- Stirs wet concrete in a pump's hopper so that it does not set or separate.
- Datum: the axis of a 50 mm square shaft. Four paddles are welded on its flats, two near each end.
- Room: at the lowest point of its sweep, the sloping side wall is 90 mm outboard of the paddle's centre, measured along the shaft. Stones up to 16 mm must pass the gap.
- Reach wanted: about 115 from the axis.
- The motor gives up to 600 N m, normally shared by all four.
- Abrasion all shift; 160 a year.

The paddle is a T cut from 10 mm S355 plate. A 40 mm stem stands on the shaft's flat and carries a blade 110 wide and 35 high. The open space beside the stem lets concrete flow through instead of turning as one lump. The blade reaches 55 to each side, which leaves about 35 mm to the wall, so a 16 mm stone does not wedge.

With the torque shared, each paddle takes 150 N m, or 1.5 kN at the blade's middle, 72 mm above the weld. That bends the stem with about 170 MPa. If one paddle alone meets a jammed lump, it yields near 3.3 kN, about half of what the motor can give. I accept that: a bent paddle is cut off and replaced.

It is left unpainted, as concrete would scour the paint off. The laser cut is the whole job.

The model, in build123d:

```python
"""Agitator paddle."""

from build123d import *

def across(y):
    """Sketch in x, z; it extrudes aft."""
    return Plane.XZ.offset(-y)


def outline(plane, *corners):
    """A closed sketch through corners (u, v) or (u, v, radius)."""
    with BuildSketch(plane) as sketch:
        Polygon(*[c[:2] for c in corners], align=None)
        for u, v, radius in (c for c in corners if len(c) == 3 and c[2]):
            fillet(sketch.vertices().sort_by_distance((u, v, 0))[0], radius)
    return sketch.sketch


with BuildPart() as part:
    extrude(outline(across(5), (-20, 25), (20, 25), (20, 70), (55, 80, 5), (55, 115, 5), (-55, 115, 5), (-55, 80, 5), (-20, 70)), amount=10)

result = part.part
```
